This strap runs from a back panel over the shoulder to the chest. From a datum 3 mm inside its folded rear end, a cord ties it to the panel through an 8 mm eyelet at 16 mm, whose barrel is 9 mm across and also goes through a 1 mm cloth patch on top of the strap. An elastic, 25 mm wide and 1 mm thick, starts 9 mm from the same datum, runs beneath the strap and has to be held there. A shoulder pad lies below both from 46 to 285 mm. From 291 mm on, a separate front strap is sewn to this one. The elastic normally carries about 20 N; when it reaches its limit, this strap takes 200 N. Sweat and washing are daily conditions. Ten a year are made.

At 200 N, 25 mm polyester webbing of 1.5 mm sees 200/(25 × 1.5) = 5.3 MPa, so a stock width is ample and matches the elastic.

The weak place is the eyelet. I fold the rear end under as far as the 45 mm mark, which puts two plies round the hole: 200/(2 × 16.4 × 1.5) = 4.1 MPa, less than in the plain strap. The same fold catches the elastic's end between its plies, so one eyelet and one seam hold all three. It stops just before the pad, which therefore lies flat. The holes are 8.6 mm, so that they grip the barrel.

In front the strap goes on 40 mm past the 291 mm mark, as a lap for the front strap. The cut length is about 383 mm. A laser cuts the webbing and seals its ends and holes.

The part in CadQuery (millimetres):

```python
"""Shoulder strap, as worn: x forward, y up, z across.

The datum of all lengths along it lies at SHOULDER_START, where the strap rises by SHOULDER_RISE degrees. The fold's bend reaches 3 mm behind it.
"""

import math
import cadquery as cq

WEB_W = 25
WEB_T = 1.5
CLOTH_T = 1
PLY = WEB_T + 0.1  # from one layer of a sewn lap to the next
NIP = 0.2
FOLD_R = 1.5 * WEB_T
EYELET_WALL = 0.5
SHOULDER_START = (-117, 431)
SHOULDER_RISE = 34
SHOULDER_END, SHOULDER_REAR_R, SHOULDER_TOP = 31, 70, 45
CHEST_ARC = (80, 120)
PAD_END_ARC = (17, 20)
FRONT_LAP = 40
ELASTIC_T = 1
HEM_SLANT = 20
CORD_HOLE_AT = 16
FOLD_BACK = 45
STRAP_EYELET_BORE = 8
CORD_HOLE = STRAP_EYELET_BORE + 2 * (EYELET_WALL - NIP)


def arc(turn, radius):
    return math.radians(abs(turn)) * radius, turn


def stepped(length, turn):
    if not turn:
        return cq.Location((length, 0, 0))
    side = length / math.radians(turn)
    return cq.Location((0, side, 0), (0, 0, 1), turn) * cq.Location((0, -side, 0))


def run_of(steps):
    return sum(length for length, _ in steps)


def first(steps, run):
    """The steps up to that run."""
    taken = []
    for length, turn in steps:
        if run > 1e-6:
            taken.append((min(length, run), turn * min(1, run / length)))
        run -= length
    return taken


def station(course, run):
    place, steps = course
    for step in first(steps, run):
        place = place * stepped(*step)
    return place


def hem(ply):
    """The steps of an end that is turned back to the left, until it lies ply off the strap."""
    ramp = (2 * FOLD_R * math.cos(math.radians(HEM_SLANT)) - ply) / math.sin(math.radians(HEM_SLANT))
    return [arc(180 + HEM_SLANT, FOLD_R), (ramp, 0), arc(-HEM_SLANT, FOLD_R)]


def reach_back(steps):
    return -station((cq.Location(), steps), run_of(steps)).toTuple()[0][0]


def beside(place, offset):
    """The point that lies offset to the right of a place."""
    return (place * cq.Location((0, -offset, 0))).toTuple()[0][:2]


def strip(course, near, far):
    """The section of a layer that lies from near to far on the right of a course."""
    here, steps = course
    stops, mids = [here], []
    for length, turn in steps:
        mids.append(here * stepped(length / 2, turn / 2))
        here = here * stepped(length, turn)
        stops.append(here)

    turns = [turn for _, turn in steps]
    there = zip(turns, mids, stops[1:])
    back = zip(turns[::-1], mids[::-1], stops[-2::-1])

    section = cq.Workplane("XY").moveTo(*beside(stops[0], near))
    for offset, way in ((near, there), (far, back)):
        if offset == far:
            section = section.lineTo(*beside(stops[-1], far))
        for turn, mid, stop in way:
            if turn:
                section = section.threePointArc(beside(mid, offset), beside(stop, offset))
            else:
                section = section.lineTo(*beside(stop, offset))
    return section.close()


def strap(course, width=WEB_W, near=-WEB_T / 2, far=WEB_T / 2):
    return strip(course, near, far).extrude(width / 2, both=True)


SHOULDER_REAR = cq.Location((*SHOULDER_START, 0), (0, 0, 1), SHOULDER_RISE)
SHOULDER_OVER = [(SHOULDER_END, 0), arc(-SHOULDER_RISE, SHOULDER_REAR_R), (SHOULDER_TOP, 0), arc(-CHEST_ARC[0], CHEST_ARC[1])]
PAD_END_BEND = arc(-PAD_END_ARC[0], PAD_END_ARC[1])
SHOULDER = SHOULDER_REAR, [*SHOULDER_OVER, PAD_END_BEND, (FRONT_LAP, 0)]
ELASTIC_PLY = ELASTIC_T + PLY - WEB_T
FOLD_PLY = PLY + ELASTIC_PLY  # the elastic's end is caught in the fold
FOLD_UNDER = [
    arc(math.degrees((FOLD_BACK - SHOULDER_END) / SHOULDER_REAR_R), SHOULDER_REAR_R - FOLD_PLY),
    (SHOULDER_END - reach_back(hem(FOLD_PLY)), 0),
    *((length, -turn) for length, turn in hem(FOLD_PLY)[::-1]),
]
SHOULDER_STRAP = SHOULDER[0] * station((cq.Location(), FOLD_UNDER), run_of(FOLD_UNDER)) ** -1, [*FOLD_UNDER, *SHOULDER[1]]
CORD_EYE = station(SHOULDER, CORD_HOLE_AT) * cq.Location((0, (CLOTH_T - FOLD_PLY) / 2, 0), (1, 0, 0), -90)

cord_hole = cq.Workplane(cq.Plane(CORD_EYE)).circle(CORD_HOLE / 2).extrude(2 * WEB_T, both=True)

result = strap(SHOULDER_STRAP).cut(cord_hole)
```
